- Turns a drill spindle that slides up and down inside it, and keeps belt pull off that spindle.
- Datum: its axis, vertical; z = 0 is 4 mm above a fixed plate. A lid lies at z = 274.
- Two ball bearings 30 × 55 × 13, lower faces at z = 18 and z = 161.
- Belt pulley: bore 30 mm, 8 mm key, belt centre at z = 248; the belt pulls with up to 640 N. A lock nut M30 × 1.5, 12 mm high, clamps the stack from z = 260.
- The spindle's upper end is a hexagon, 13.92 mm across flats, entering from below. Its tip travels between z = 49 and z = 269.
- 860 rpm; 16 N·m steady, 36 N·m peak, while sliding.
- Greased, enclosed. Make 12 a year.

The hexagon slides under torque, so its flats must resist wear: 42CrMo4, nitrided, then ground on the bearing seat.

The sleeve is 272 mm long and ends flush with the lock nut's upper face; at the top of its travel the hexagon stops 3 mm below that. Only the lowest 40 mm is broached, to 14 mm across flats. The tip never drops below z = 49, so that length is always fully engaged. Above it a 17 mm gun-drilled bore clears the hexagon's 16.1 mm corners and gives the broach's chips somewhere to go.

Outside, a 37 mm collar at the foot is the shoulder for the lower bearing. From there up everything is 30 mm, so bearings, spacers, pulley and nut all go on from the top and clamp against one shoulder.

The thinnest place is under the keyway, where 2.5 mm remains over the bore. A larger bore would cut into that.

The model, in CadQuery:

```python
"""Drive sleeve. Runs in bearings of its own, so that the belt's pull stays off the drill spindle.

Here z counts from the floor under the machine: the sleeve's foot, z = 0 in the brief, lies at 1866.
"""

import math
import cadquery as cq

C1 = 1
TIGHT = 0.01  # interference of a bearing's ring on its shaft or in its bore

KEYS = {8: (7, 4)}  # DIN 6885, by width: height, depth in shaft


def parallel_key(d, width, length):
    """As it lies in a shaft d along z, toward +y."""
    height, in_shaft = KEYS[width]
    return cq.Workplane("XZ", origin=(0, d / 2 - in_shaft, 0)).slot2D(length, width, 90).extrude(-height)


HOUSING_TOP = 1850
SLEEVE_BEARING = (30, 55, 13)
SPLINE_AF = 14
SLEEVE_BORE = 17
HEAD_PLATE_T = 12
HEAD_PLATE_Z = HOUSING_TOP + HEAD_PLATE_T
CASE_Z = 2040
CASE_H = 100
SLEEVE_BEARING_Z = (HEAD_PLATE_Z + 22, CASE_Z - 13)
DRILL_BELT_Z = CASE_Z + CASE_H - 26
SLEEVE_Z, SLEEVE_HEX_L = (SLEEVE_BEARING_Z[0] - 18, DRILL_BELT_Z + 24), 40
SLEEVE_SEAT = (SLEEVE_BEARING_Z[0], SLEEVE_BEARING_Z[0] + SLEEVE_BEARING[2])
SLEEVE_KEY_AT = (0, 0, DRILL_BELT_Z - 4)


def make_sleeve_key():
    return parallel_key(30, 8, 25)


(foot, top), (lower, upper), d = SLEEVE_Z, SLEEVE_SEAT, SLEEVE_BEARING[0]

# Turned body with its blind bore, drilled from the top
sleeve = (
    cq.Workplane("XZ")
    .polyline([
        (0, foot),
        (37 / 2, foot),
        (37 / 2, lower),
        ((d + TIGHT) / 2, lower),
        ((d + TIGHT) / 2, upper),
        (d / 2, upper),
        (d / 2, top),
        (SLEEVE_BORE / 2, top),
        (SLEEVE_BORE / 2, foot + SLEEVE_HEX_L),
        (0, foot + SLEEVE_HEX_L - 0.3 * SLEEVE_BORE),
    ])
    .close()
    .revolve(360, (0, 0, 0), (0, 1, 0))
)
sleeve = sleeve.faces("<Z").edges().chamfer(C1)
sleeve = sleeve.faces(">Z").edges(cq.selectors.RadiusNthSelector(-1)).chamfer(C1)

# Hexagon for the drill spindle
hexagon = (
    cq.Workplane("XY", origin=(0, 0, foot))
    .polygon(6, SPLINE_AF / math.cos(math.pi / 6))
    .extrude(SLEEVE_HEX_L)
)
sleeve = sleeve.cut(hexagon)

# Keyway of the belt pulley
sleeve = sleeve.cut(make_sleeve_key().translate(SLEEVE_KEY_AT))

result = sleeve
```
